Fingers hold a fibre plug by this outer sleeve, which slides on an inner frame. Sizes are in mm; z runs back from the frame's nose.

1. The frame is 5.45 square (5.56 when damp), with corner radii of 1.6 on the key side and 0.6 opposite. With its end piece, of the same outline, it ends at z 20.2; a round boot 5.3 across follows.
2. Each side has a ridge at z 3.5 to 5.4 and a lug at z 7.8 to 9.4, 4.0 high (4.08 damp) and 6.65 across the pair.
3. The sleeve goes on over the nose and stays on. It slides 1 to 2.5, pushes the lugs, and pulls the ridges with 20 N.
4. Two adapter hooks, up to 5.2 high, sit behind z 5.4. Drawing back must lift them over the ridges.
5. The adapter needs a body 8.89 to 8.99 by 7.29 to 7.39, with a key 1.7 wide and 0.8 high.
6. V-0; -40 to +85 °C; 1,650,000 a year.

The adapter allows only 0.1 mm on the body, in damp air, so the sleeve is PBT-GF30 V0, which takes up hardly any water. It is injection-moulded between two side halves of a mould, with slides from both ends for the bore.

The body is 8.9 x 7.37 mm at its middle; draft takes the height down to 7.37 - 2 x 3.95 x tan 0.5° = 7.30 mm at the rounded corners, 0.01 mm over the lower limit. A middle of 7.35 mm would leave 7.28 mm there, 0.01 mm too low. Moulded parts must still be tried in adapters. The bore is 5.59 mm at its narrowest, so a damp frame still slides, and its unlike corners key the frame.

Side windows 4.1 mm high run from z 3.5 to 11.0. Their front bars meet the ridges, and their rear edges meet the lugs after 1.6 mm of slide. Under 20 N the bars' faces bear 5.4 MPa.

Above and below each window a ramp rises to 7.35 mm across. Drawn back, it lifts the hooks 0.35 mm a side over the ridges.

To go on over the nose, each side has a tongue 8 mm long, freed by 0.5 mm slits. It springs out 0.4 mm, at just under 1% strain. A narrower waist with five ribs gives the fingers hold.

The model, in FreeCAD:

```python
"""Grip."""

import FreeCAD as App
import Part
from FreeCAD import Vector
from math import radians, tan

DRAFT = 0.5
SLIDE = 0.07
FRAME_W, FRAME_H = 5.45, 5.45  # with 2% of swell the frame keeps to the standard, and every fit on it stays free
TOP_R, LOW_R = 1.6, 0.6  # the unlike corners key the frame in the grip
RIDGE_W, RIDGE_H, RIDGE_Z, CATCH_Z = 6.65, 4, 3.5, 5.4  # the adapter's hooks drop in behind CATCH_Z
LUG_END = 9.4
SNAP = 0.4
GRIP_W, GRIP_H, GRIP_Z, GRIP_END, GRIP_R = 8.9, 7.37, 1.7, 24, 0.5  # draft leaves 7.30 of the height at the rounded corners
LEAD_IN_R = 1.6
WAIST_W, WAIST_Z, WAIST_END, WAIST_STEP = 8.3, 13.5, 21.2, 0.5
KEY_W, KEY_H, KEY_Z, KEY_END = 1.7, 0.8, 6.3, 11.5
RIBS, RIB_Z, RIB_PITCH, RIB_W, RIB_L, RIB_H = 5, 15.2, 1.1, 8.6, 0.6, 6.2
TRACK_W, TRACK_H = 7.35, 5.4  # the side tracks lift the adapter's hooks 0.35 a side clear of the ridges
BAR_TIP_W, BAR_Z, BAR_END = 6.6, 2.6, 2.8  # the front bars slope both ways, so that the hooks ride on and off
STROKE = 1.6  # of the grip, which lies drawn back
WINDOW_H, WINDOW_END = RIDGE_H + 0.1, LUG_END + STROKE  # the ridges' flanks hold the frame to the key within 0.9 degrees
RAMP_Z, RAMP_END, NOTCH_END = 5.75, CATCH_Z + STROKE, LUG_END
PORT_D, PORT_Z = 1, 12.5
TONGUE_END, TONGUE_GAP = 19, 0.5  # slits free a tongue in each side, which springs over ridge and lug
GAP_Z = WINDOW_END - TONGUE_GAP  # the slits run on past the tongue's tip, full width into the window


def both_sides(height, *corners):
    """A prism of that height along y from its (width, z) corners, at +x and at -x."""
    points = [Vector(w / 2, -height / 2, z) for w, z in corners]
    prism = Part.Face(Part.makePolygon(points + points[:1])).extrude(Vector(0, height, 0))
    return prism.fuse(prism.mirror(Vector(0, 0, 0), Vector(1, 0, 0)))


def widened(size, length):
    """A size after that length of draft on both sides."""
    return size + 2 * length * tan(radians(DRAFT))


def rectangle(width, height, z):
    x, y = width / 2, height / 2
    return Part.makePolygon([Vector(x, y, z), Vector(-x, y, z), Vector(-x, -y, z), Vector(x, -y, z), Vector(x, y, z)])


def frame_section(z, play=0):
    x, y = FRAME_W / 2 + play, FRAME_H / 2 + play
    top, low = TOP_R + play, LOW_R + play
    arcs = [
        Part.makeCircle(r, Vector(cx, cy, z), Vector(0, 0, 1), angle, angle + 90)
        for r, cx, cy, angle in (
            (top, x - top, y - top, 0),
            (top, top - x, y - top, 90),
            (low, low - x, low - y, 180),
            (low, x - low, low - y, 270),
        )
    ]
    edges = []
    for arc, following in zip(arcs, arcs[1:] + arcs[:1]):
        line = Part.makeLine(arc.valueAt(arc.LastParameter), following.valueAt(following.FirstParameter))
        edges += [arc, line]
    return Part.Wire(edges)


def grip_bore():
    """Cored from both ends. The frame's ridges and lugs pass along two grooves and snap out into the windows."""
    groove = RIDGE_W + 2 * SLIDE
    bore = Part.makeLoft(
        [
            rectangle(RIDGE_W - 2 * SNAP, WINDOW_H, WINDOW_END),
            rectangle(groove, widened(WINDOW_H, WAIST_Z - WINDOW_END), WAIST_Z),
            rectangle(widened(groove, GRIP_END - WAIST_Z), widened(WINDOW_H, GRIP_END - WINDOW_END), GRIP_END),
        ],
        True,
        True,
    )
    for end in (GRIP_Z, GRIP_END):
        play = SLIDE + abs(end - WINDOW_END) * tan(radians(DRAFT))
        core = Part.makeLoft([frame_section(WINDOW_END, SLIDE), frame_section(end, play)], True, True)
        bore = bore.fuse(core)
    return bore.removeSplitter()


x, y = GRIP_W / 2, widened(GRIP_H, -GRIP_W / 2) / 2  # top and bottom are drafted from the middle
section = Part.makePolygon(
    [
        Vector(px, py, GRIP_Z)
        for px, py in [(x, y), (0, GRIP_H / 2), (-x, y), (-x, -y), (0, -GRIP_H / 2), (x, -y), (x, y)]
    ]
)
grip = Part.Face(section).extrude(Vector(0, 0, GRIP_END - GRIP_Z))
corners = [e for e in grip.Edges if e.BoundBox.ZLength > 1 and abs(e.BoundBox.Center.x) > 1]
grip = grip.makeFillet(GRIP_R, corners)

# the round front corners lead into the adapter
outline = Part.makeBox(GRIP_W, 2 * GRIP_H, GRIP_END - GRIP_Z, Vector(-GRIP_W / 2, -GRIP_H, GRIP_Z))
front = [e for e in outline.Edges if e.BoundBox.YLength > GRIP_H and e.BoundBox.ZMax < GRIP_Z + 1]
grip = grip.common(outline.makeFillet(LEAD_IN_R, front))

# the waist with its finger ribs
grip = grip.cut(
    both_sides(GRIP_H, (GRIP_W, WAIST_Z), (GRIP_W, WAIST_END), (WAIST_W, WAIST_END - WAIST_STEP), (WAIST_W, WAIST_Z + WAIST_STEP))
)
for k in range(RIBS):
    corner = Vector(-RIB_W / 2, -RIB_H / 2, RIB_Z + k * RIB_PITCH - RIB_L / 2)
    grip = grip.fuse(Part.makeBox(RIB_W, RIB_H, RIB_L, corner))

# key
r, key_y = KEY_W / 2, GRIP_H / 2 + KEY_H
a, b = Vector(-r, key_y, KEY_END - r), Vector(r, key_y, KEY_END - r)
c, d = Vector(r, key_y, KEY_Z + r), Vector(-r, key_y, KEY_Z + r)
slot = Part.Wire(
    [
        Part.Arc(a, Vector(0, key_y, KEY_END), b).toShape(),
        Part.makeLine(b, c),
        Part.Arc(c, Vector(0, key_y, KEY_Z), d).toShape(),
        Part.makeLine(d, a),
    ]
)
grip = grip.fuse(Part.Face(slot).extrude(Vector(0, -2 * KEY_H, 0)))

grip = grip.cut(grip_bore())

# tracks, windows, and the ramps that lift the adapter's hooks
grip = grip.cut(
    both_sides(TRACK_H, (BAR_TIP_W, GRIP_Z), (GRIP_W, GRIP_Z), (GRIP_W, WINDOW_END), (TRACK_W, WINDOW_END), (TRACK_W, BAR_Z))
)
grip = grip.cut(both_sides(WINDOW_H, (TRACK_W, BAR_END), (TRACK_W, RIDGE_Z), (RIDGE_W, RIDGE_Z)))
grip = grip.cut(
    Part.makeBox(GRIP_W, WINDOW_H, WINDOW_END - RIDGE_Z, Vector(-GRIP_W / 2, -WINDOW_H / 2, RIDGE_Z))
)
grip = grip.cut(
    both_sides(TRACK_H, (TRACK_W, RAMP_Z), (TRACK_W, NOTCH_END), (0, NOTCH_END), (0, RAMP_END), (FRAME_W, RAMP_END))
)
for side in (1, -1):
    corner = Vector(-GRIP_W / 2, side * (RIDGE_H + TONGUE_GAP) / 2 - TONGUE_GAP / 2, GAP_Z)
    grip = grip.cut(Part.makeBox(GRIP_W, TONGUE_GAP, TONGUE_END - GAP_Z, corner))
grip = grip.cut(Part.makeCylinder(PORT_D / 2, GRIP_W, Vector(-GRIP_W / 2, 0, PORT_Z), Vector(1, 0, 0)))

result = grip.removeSplitter()
Part.show(result)
```
